- Rear wall of the brush chamber in a floor sweeping robot. Litter and air pass through it into two removable bins.
- Coordinates: x from the centreline, y from the robot's nose, z from the floor.
- Its front face lies at y 835. Side walls stand at x ±325, the deck's underside at z 464; all are steel.
- The chamber's roof meets it at z 414.
- Bins: centred at x ±148, front faces at y 845. Each has a 250 × 149 mm inlet, z 265 to 414, corners 15 mm. A foam frame 10 mm thick seals each; it works best squeezed to 7 mm and reaches 12 mm beyond the inlet.
- Rubber flap behind: five M6 screws at x 0, ±140, ±280, z 84. Rubber lip in front: same x, z 112.
- Thrown grit on the front; foam pressure about 5 kPa behind.
- Yearly need: 300.

The gap to the bins sets the thickness. From y 835 to 845 there are 10 mm; the squeezed foam takes 7, which leaves 3 mm for the plate. In S235 that welds well to walls, roof and deck, and these hold it on every side but the bottom, so it needs no folds.

It is a flat laser-cut plate, 650 × 394 mm. The two openings repeat the bins' inlets exactly, so no ledge catches litter. Between them stays a bridge of 46 mm. Each foam frame covers 12 mm of it, so the two don't touch. Outside the openings there are 52 mm to the walls.

The lower edge ends at z 70 and leaves the last stretch to the rubber. Flap and lip each get a row of five 8.7 mm holes for M6 clinch nuts. The rows are 28 mm apart, enough for the 11 mm nuts, which are set from opposite faces because one rubber is screwed on from behind and the other from the front.

CAD program (CadQuery, mm):

```python
"""Bulkhead."""

import cadquery as cq

SIDES = (1, -1)  # left, right
PLATE_T = 6
SHEET_T = 3
CLINCH = {4: (5.4, 7.9, 2), 6: (8.7, 11, 4)}  # self-clinching nuts in sheet: hole, body, height
WALL_IN = 325
DECK_Z = 470
UNDER = DECK_Z - PLATE_T
CHAMBER_REAR = 835
CHAMBER_LOW = 70
INLET_W = 250
INLET_Z = (265, 414)
FLAP_Z = 84
LIP_Z = 112
FLAP_BOLTS = (-280, -140, 0, 140, 280)
BIN_X = 148


def sheet():
    return cq.Workplane("XZ", origin=(0, CHAMBER_REAR, 0))


opening = (
    sheet()
    .pushPoints([(s * BIN_X, sum(INLET_Z) / 2) for s in SIDES])
    .rect(INLET_W, INLET_Z[1] - INLET_Z[0])
    .extrude(-SHEET_T)
    .edges("|Y")
    .fillet(15)
)
holes = (
    sheet()
    .pushPoints([(x, z) for x in FLAP_BOLTS for z in (FLAP_Z, LIP_Z)])
    .circle(CLINCH[6][0] / 2)
    .extrude(-SHEET_T)
)
bulkhead = (
    sheet()
    .center(0, (CHAMBER_LOW + UNDER) / 2)
    .rect(2 * WALL_IN, UNDER - CHAMBER_LOW)
    .extrude(-SHEET_T)
    .edges("|Y")
    .fillet(2)
    .cut(opening)
    .cut(holes)
)

result = bulkhead
```
